- Covers an alternator's live rectifier and lets in the air that cools it.
- Datum: the housing's back face, z = 0, and the shaft axis; angles from the mounting foot.
- Three M4 screws into posts at radius 36, at 95, 215 and 335°, tops at z 20.
- Heat sink inside: fins to radius 54.5 and z 33.
- Plus terminal at radius 56.5, 235°: a 14 mm pillar up to z 23.5 with an M6 stud to z 37.5. A 25 mm² cable arrives from the side; its lug must not swing round.
- An earth terminal limits the cover to 52 mm from the axis toward 0°.
- A wheel for a radiator fan turns behind: 26 mm hub through the cover, and a face at z 39.5 out to radius 20.
- Engine bay, air up to 80 °C, dust and splashes.
- 20,000 a year.

Beside live metal and heat I want an insulator that does not feed a flame: PA6-GF30 V0, injection-moulded with 2 mm walls and 1.5° of draft.

The back lies at z 38, which clears the fins and leaves 1.5 mm to the wheel's nearest face. That gap is tight and needs checking on hot parts. The hub's hole starts at 29 mm.

Twenty-one tapered slots, 3.5 mm wide at their inner end and up to 7 mm at their outer end, let the air in. Those by the terminal and the flat side are shorter.

A hood bulges out round the stud. In it a well sinks the terminal, so the stud ends 0.5 mm below the back, away from the wheel. The well opens to one side for the cable, and its walls stop the lug from turning. The pillar stands 1.5 mm above the well's floor, so the lug clamps on metal. Three round wells take the screws.

CAD program (CadQuery, mm):

```python
"""Rear cover. The housing's back face, z = 0 in the brief, lies at z = BACK here."""

import cadquery as cq
from math import acos, cos, degrees, radians, sin, tan

BACK = 96
DRAFT = 1.5
WHEEL_HUB_R = 13
COVER_R, COVER_FLAT, COVER_BACK, COVER_WALL = 59, 51.5, 134, 2
HOOD_ANGLE, HOOD_AT, HOOD_R = 235, 56.5, 15.5
POST_R, POST_ANGLES, POST_TOP = 36, (95, 215, 335), 116
WELL_R, WELL_MOUTH, WELL_OPENING = 11, 18, (-50, -130)  # the plus terminal's well, open to the far side for the cable
INLET_IN, INLET_SHORT, INLET_OUT, INLET_ANGLE = 27, 41, 53, 7.5
PILLAR_D = 14


def polar(r, angle):
    return r * cos(radians(angle)), r * sin(radians(angle))


def slope(angle):
    return tan(radians(angle))


def at_posts(body):
    """A copy of the body at each screw post."""
    points = [polar(POST_R, a) for a in POST_ANGLES]
    return cq.Workplane().pushPoints(points).eachpoint(lambda loc: body.val().moved(loc))


def at_stud(body):
    return body.translate((HOOD_AT, 0, 0)).rotate((0, 0, 0), (0, 0, 1), HOOD_ANGLE)


def drafted(sketch, start, end, angle, edge=0):
    """The sketch, true at z = start, drawn to z = end; it narrows by angle (widens, if negative), and its far edge is rounded."""
    body = cq.Workplane(origin=(0, 0, start)).placeSketch(sketch).extrude(end - start, taper=angle)
    if edge:
        body = body.faces(">Z" if end > start else "<Z").edges().fillet(edge)
    return body


def peg(d, start, end, angle, edge=0):
    return drafted(cq.Sketch().circle(d / 2), start, end, angle, edge)


HOOD_FLANK = degrees(acos((COVER_R - HOOD_R) / HOOD_AT))  # where the hood's straight flank meets the round wall
NECK_R, CORNER_R = 4, 10  # roundings between wall and hood, and at the ends of the flat


def cover_outline(inset=0):
    """Round, with a hood over the plus terminal and a flat toward the foot."""
    r, hood_r, flat = COVER_R - inset, HOOD_R - inset, COVER_FLAT - inset

    # the neck's centre, as seen from the centres of the wall and of the hood
    to_wall, to_hood = COVER_R + NECK_R, HOOD_R + NECK_R
    neck_x = (to_wall**2 - to_hood**2 + HOOD_AT**2) / (2 * HOOD_AT)
    neck_wall = degrees(acos(neck_x / to_wall))
    neck_hood = degrees(acos((neck_x - HOOD_AT) / to_hood))

    corner = degrees(acos((COVER_FLAT - CORNER_R) / (COVER_R - CORNER_R)))
    flat_y = polar(COVER_R - CORNER_R, corner)[1]

    def on_hood(angle):
        x, y = polar(HOOD_AT, HOOD_ANGLE)
        dx, dy = polar(hood_r, HOOD_ANGLE + angle)
        return x + dx, y + dy

    wire = (
        cq.Workplane()
        .moveTo(flat, -flat_y)
        .lineTo(flat, flat_y)
        .tangentArcPoint(polar(r, corner), relative=False)
        .tangentArcPoint(polar(r, HOOD_ANGLE - neck_wall), relative=False)
        .tangentArcPoint(on_hood(-neck_hood), relative=False)
        .tangentArcPoint(on_hood(HOOD_FLANK), relative=False)
        .lineTo(*polar(r, HOOD_ANGLE + HOOD_FLANK))
        .tangentArcPoint(polar(r, -corner), relative=False)
        .tangentArcPoint((flat, -flat_y), relative=False)
        .close()
    )
    return cq.Sketch().face(wire.val())


def well_outline(wall=0):
    """The well around the stud, with the stud at the origin."""
    side, mouth = WELL_R + wall, WELL_MOUTH + wall
    points = [(-side, -mouth), (2 * HOOD_R, -mouth), (2 * HOOD_R, side), (-side, side), (-side, -mouth)]
    return cq.Sketch().polygon(points).vertices("<X").fillet(4 + wall)


def terminal_well():
    """Sinks the plus terminal into the hood, away from wheel and radiator fan; its opening keeps the lug from turning."""
    start, end = COVER_BACK, POST_TOP + COVER_WALL
    opening = cq.Sketch().polygon([(0, 0), *[polar(40, a) for a in WELL_OPENING[::-1]], (0, 0)])
    return (
        drafted(cover_outline(COVER_WALL + 1), start, end, DRAFT)
        .union(at_stud(drafted(opening, start, end, DRAFT)))
        .intersect(at_stud(drafted(well_outline(), start, end, DRAFT)))
    )


def air_inlet(angle):
    """A tapered slot over the fins; those toward the well and the flat are short."""
    short = abs(angle - HOOD_ANGLE) < 20 or polar(INLET_OUT, angle)[0] > COVER_FLAT - 5
    half = [(r, r * slope(INLET_ANGLE / 2)) for r in (INLET_IN, INLET_SHORT if short else INLET_OUT)]
    points = [(x, -y) for x, y in half] + half[::-1]
    slot = cq.Sketch().polygon(points + points[:1]).vertices().fillet(1.5)
    return drafted(slot, COVER_BACK - COVER_WALL, COVER_BACK, -3).rotate((0, 0, 0), (0, 0, 1), angle)


def cover_room():
    under = COVER_BACK - COVER_WALL
    return (
        drafted(cover_outline(COVER_WALL), BACK, under, DRAFT, 1)
        .cut(at_posts(peg(14.5, under, POST_TOP, DRAFT, 1.5)))
        .cut(at_stud(drafted(well_outline(COVER_WALL), under, POST_TOP, DRAFT)))
    )


under = COVER_BACK - COVER_WALL
cover = drafted(cover_outline(), BACK, COVER_BACK, DRAFT, 3).cut(cover_room())

# screw wells
cover = cover.cut(at_posts(peg(10.5, COVER_BACK, POST_TOP + COVER_WALL, DRAFT, 0.5)))
cover = cover.cut(at_posts(peg(4.5, POST_TOP, under, -DRAFT)))

for a in POST_ANGLES:
    for step in range(24, 97, 12):
        cover = cover.cut(air_inlet(a + step))

cover = cover.cut(peg(2 * WHEEL_HUB_R + 3, under, COVER_BACK, -3))
cover = cover.cut(terminal_well())
cover = cover.cut(at_stud(peg(PILLAR_D + 1.5, POST_TOP, POST_TOP + COVER_WALL, -3)))

result = cover
```
